We need the upper shell of a tracked robot's hull: roof, both ends and the bevels between. Measure from the hull's middle at axle height. The side walls' inner faces are 248 mm apart. Their edge runs flat at 62 mm up, slopes down at 30° to 35.5 mm at both ends, 404 mm out, then drops upright to the floor sheet's corner at -35.5 mm. Bulkheads support the roof 117.5 mm either side of the middle.

The roof carries 550 N of equipment. On the rear bevel sits a 22 mm stop button, struck from above. The rear face takes a 16 mm switch in the middle and 8 mm charge jacks 50 mm to each side, all at axle height. On the nose bevel, measured up from its lower edge: a bracket on two M5 screws at 19 and 37 mm, lamp leads at 31 mm and 74 mm to each side, and snap-in aerials (3.1 mm holes) at 21 and 39 mm, 28 mm left. 100 a year.

Roof, bevels and ends follow one another along the walls' edge, so I make them from one strip of 3 mm 5052-H32, laser-cut and bent four times. That leaves no seam across the roof. The alloy welds well and takes a 4 mm inside radius.

Spread over one bay of about 235 mm square, 550 N bends the sheet by 0.004 x 550 x 235² / 173,000 = 0.7 mm, so the roof needs no ribs.

The strip is 248 mm wide and fits between the walls. Each end face stops 1.7 mm short of the lower corner, which leaves an open groove for the weld to the floor.

The stop button's 22.3 mm hole sits 27 mm up the 53 mm bevel, about its middle, so the nut clears both bends. Switch and jacks get 16.2 and 8.2 mm holes, the bracket 5.5 mm and the lamp leads 12 mm. The 3.1 mm aerial holes are drilled, since a snap fit needs a truer hole than the laser leaves.

The model, in CadQuery:

```python
"""Hull top."""

import math
import cadquery as cq

SHEET = 3
BEND_R = 4
M5_CLEAR = 5.5
HULL_X, HULL_W, HULL_H = 404, 127, 62
NOSE_H, BEVEL = 35.5, 30
INNER_W = HULL_W - SHEET
DECK_END_X = HULL_X - (HULL_H - NOSE_H) / math.tan(math.radians(BEVEL))
SEAM = SHEET * math.tan(math.radians(45 - BEVEL / 2))  # open corner weld under each end face
BRACKET_S = 28
BRACKET_SCREWS = [(-9, 0), (9, 0)]
LAMP_HOLE, LAMP_S, LAMP_Y = 12, 31, 74
AERIALS = [(21, -28), (39, -28)]
AERIAL_HOLE = 3.1
STOP_HOLE, STOP_S, SWITCH_HOLE = 22.3, 27, 16.2
JACK_HOLE, JACK_YS = 8.2, (-50, 50)


def bent_section(outside, thickness, radius):
    """The section of a bent sheet, from the corners of its outer face listed clockwise."""
    points = [cq.Vector(*p) for p in outside]
    inward = [cq.Vector((b - a).y, -(b - a).x).normalized() for a, b in zip(points, points[1:])]
    bends = [(p + (m + n) * ((radius + thickness) / (1 + m.dot(n))), m, n)
             for p, m, n in zip(points[1:], inward, inward[1:])]

    section = cq.Workplane("XZ").moveTo(points[0].x, points[0].y)
    r = radius + thickness
    for centre, m, n in bends:
        start, middle, end = centre - m * r, centre - (m + n).normalized() * r, centre - n * r
        section = section.lineTo(start.x, start.y).threePointArc((middle.x, middle.y), (end.x, end.y))
    inner_end = points[-1] + inward[-1] * thickness
    section = section.lineTo(points[-1].x, points[-1].y).lineTo(inner_end.x, inner_end.y)
    r = radius
    for centre, m, n in reversed(bends):
        start, middle, end = centre - n * r, centre - (m + n).normalized() * r, centre - m * r
        section = section.lineTo(start.x, start.y).threePointArc((middle.x, middle.y), (end.x, end.y))
    inner_start = points[0] + inward[0] * thickness
    return section.lineTo(inner_start.x, inner_start.y).close()


COS, SIN = math.cos(math.radians(BEVEL)), math.sin(math.radians(BEVEL))
NOSE = cq.Workplane(cq.Plane(origin=(-HULL_X, 0, NOSE_H), xDir=(COS, 0, SIN), normal=(-SIN, 0, COS)))
TAIL = cq.Workplane(cq.Plane(origin=(HULL_X, 0, NOSE_H), xDir=(-COS, 0, SIN), normal=(SIN, 0, COS)))
REAR = cq.Workplane("YZ", origin=(HULL_X, 0, 0))

TOP_FOLD = [(-HULL_X, SEAM - NOSE_H), (-HULL_X, NOSE_H), (-DECK_END_X, HULL_H), (DECK_END_X, HULL_H), (HULL_X, NOSE_H), (HULL_X, SEAM - NOSE_H)]

top = bent_section(TOP_FOLD, SHEET, BEND_R).extrude(INNER_W, both=True)

top = (
    top.copyWorkplane(NOSE)
    .pushPoints([(BRACKET_S + x, y) for x, y in BRACKET_SCREWS])
    .hole(M5_CLEAR, SHEET)
    .copyWorkplane(NOSE)
    .pushPoints([(LAMP_S, -LAMP_Y), (LAMP_S, LAMP_Y)])
    .hole(LAMP_HOLE, SHEET)
    .copyWorkplane(NOSE)
    .pushPoints(AERIALS)
    .hole(AERIAL_HOLE, SHEET)
)

top = (
    top.copyWorkplane(REAR)
    .pushPoints([(0, 0)])
    .hole(SWITCH_HOLE, SHEET)
    .copyWorkplane(REAR)
    .pushPoints([(y, 0) for y in JACK_YS])
    .hole(JACK_HOLE, SHEET)
)

top = top.copyWorkplane(TAIL).pushPoints([(STOP_S, 0)]).hole(STOP_HOLE, SHEET)

result = top
```
